- Shields the steel rails above and below the window of an acid-cleaning chamber from splashes and fumes.
- Datum: x from the bench's left end, y from its front, z from the ground. Both rails face the chamber at y 51.5.
- Lower rail: z 770–820. A PP splash lip, y 55–70 (y 55–59 in the outer 395 mm), ends under the liner at z 790.
- Upper rail: z 1740–1790. A PP ceiling lining, y 54.5–59.5, covers it down to z 1777.
- PP pier covers bear on the liner at y 59.5. Their M5 screws pass through it into the rails at x 182, 1258, 1462, 2538, 2742 and 3818, at z 807 and z 1753.
- End linings: x 55.5 and x 3944.5.
- It may become 8 K warmer than the rails.
- Hydrofluoric and hydrochloric acid, ammonia, hydrogen peroxide, isopropyl alcohol.
- One design for both rails; 24 a year.

The neighbouring linings are PP, and PP withstands splashes and fumes of all these chemicals, so a PP strip can be hot-gas welded to them into one skin. It is sawn to 3870 × 41 × 8 mm and drilled.

The 8 mm thickness fills the space between rail and pier covers. It also laps the splash lip by at least 4 mm; a strip under 3.5 mm would miss the lip and leave nothing to weld.

The holes lie 17 mm above the lower edge. On the lower rail the strip then stands on the lip at z 790 and covers the steel above it. On the upper rail it reaches from z 1736 to the ceiling lining at z 1777. One piece serves both.

PP grows about 0.15 mm per metre and kelvin, and the cooler rails do not grow with it. At the outer screws, 1818 mm from the middle, 8 K makes 2.2 mm. Holes of 9 mm would give the M5 screws only 2 mm each way, 0.2 mm too little, and the strip would press on its outer screws. Its holes are therefore 11 mm wide, which gives 3 mm each way. At each end 9.5 mm is free, and 2.3 mm is needed.

The part in build123d (millimetres):

```python
"""Rail liner. Covers a window rail. Its holes are wide, to let it grow.

x and y are the bench's; z = 0 is the line of the screws, not the ground.
"""

from build123d import *

BACK = Vector(0, 1, 0)
SIDES = (-1, 1)
CUT = Mode.SUBTRACT
CLEAR = {3: 3.4, 4: 4.5, 5: 5.5, 6: 6.6, 8: 9, 10: 11}


def about(middle, size):
    return middle - size / 2, middle + size / 2


def onward(start, size):
    return start, start + size


def ends(span):
    """A single number is a width about the origin."""
    return tuple(sorted(span)) if isinstance(span, tuple) else about(0, span)


def extent(span):
    return span[1] - span[0]


def row(count, pitch, middle=0):
    return [middle + pitch * (k - (count - 1) / 2) for k in range(count)]


def grid(xs, ys, zs):
    xs, ys, zs = (values if isinstance(values, (list, tuple)) else [values] for values in (xs, ys, zs))
    return [(x, y, z) for x in xs for y in ys for z in zs]


LENGTH = 4000
MIDDLE = LENGTH / 2
SKIN = 1.5
BAYS = row(3, 1280, MIDDLE)
TUBE = 50
INSET = SKIN + TUBE
LINING_X = (65, LENGTH - 65)
RAIL_LINER = (8, 41)
LINER_SCREW_X = 102
LINER_SCREW_EDGE = 17
PIERS = row(4, extent(BAYS), MIDDLE)
PIER_SCREWS = [x + side * LINER_SCREW_X for x in PIERS for side in SIDES][1:-1]


def prism(axis, corners, span, mode=Mode.ADD):
    """An outline in the two other coordinates, extruded over a span of the axis. A third number rounds its corner."""
    low, high = ends(span)
    plane = {"x": Plane.YZ.offset(low), "y": Plane.XZ.offset(-high), "z": Plane.XY.offset(low)}[axis]
    with BuildSketch(plane) as outline:
        Polygon(*[corner[:2] for corner in corners], align=None)
        for u, v, r in (corner for corner in corners if any(corner[2:])):
            fillet(outline.vertices().sort_by_distance((u, v, 0))[0], r)
    extrude(outline.sketch, amount=high - low, dir=plane.z_dir, mode=mode)


def block(x, y, z, r=0, axis="z", mode=Mode.ADD):
    """A block over three spans; r rounds the edges along the axis."""
    spans = {"x": ends(x), "y": ends(y), "z": ends(z)}
    along = spans.pop(axis)
    (u0, u1), (v0, v1) = spans.values()
    prism(axis, [(u0, v0, r), (u1, v0, r), (u1, v1, r), (u0, v1, r)], along, mode)


def rods(places, way, d, length, mode=Mode.ADD):
    places = places if isinstance(places, list) else [places]
    with Locations(*[Plane(place, z_dir=way).location for place in places]):
        Cylinder(d / 2, length, align=(Align.CENTER, Align.CENTER, Align.MIN), mode=mode)


def holes(places, way, d, depth):
    rods(places, way, d, depth, CUT)


with BuildPart() as p:
    block(LINING_X, onward(INSET, RAIL_LINER[0]), onward(-LINER_SCREW_EDGE, RAIL_LINER[1]))
    holes(grid(PIER_SCREWS, INSET, 0), BACK, CLEAR[10], RAIL_LINER[0])

result = p.part
```
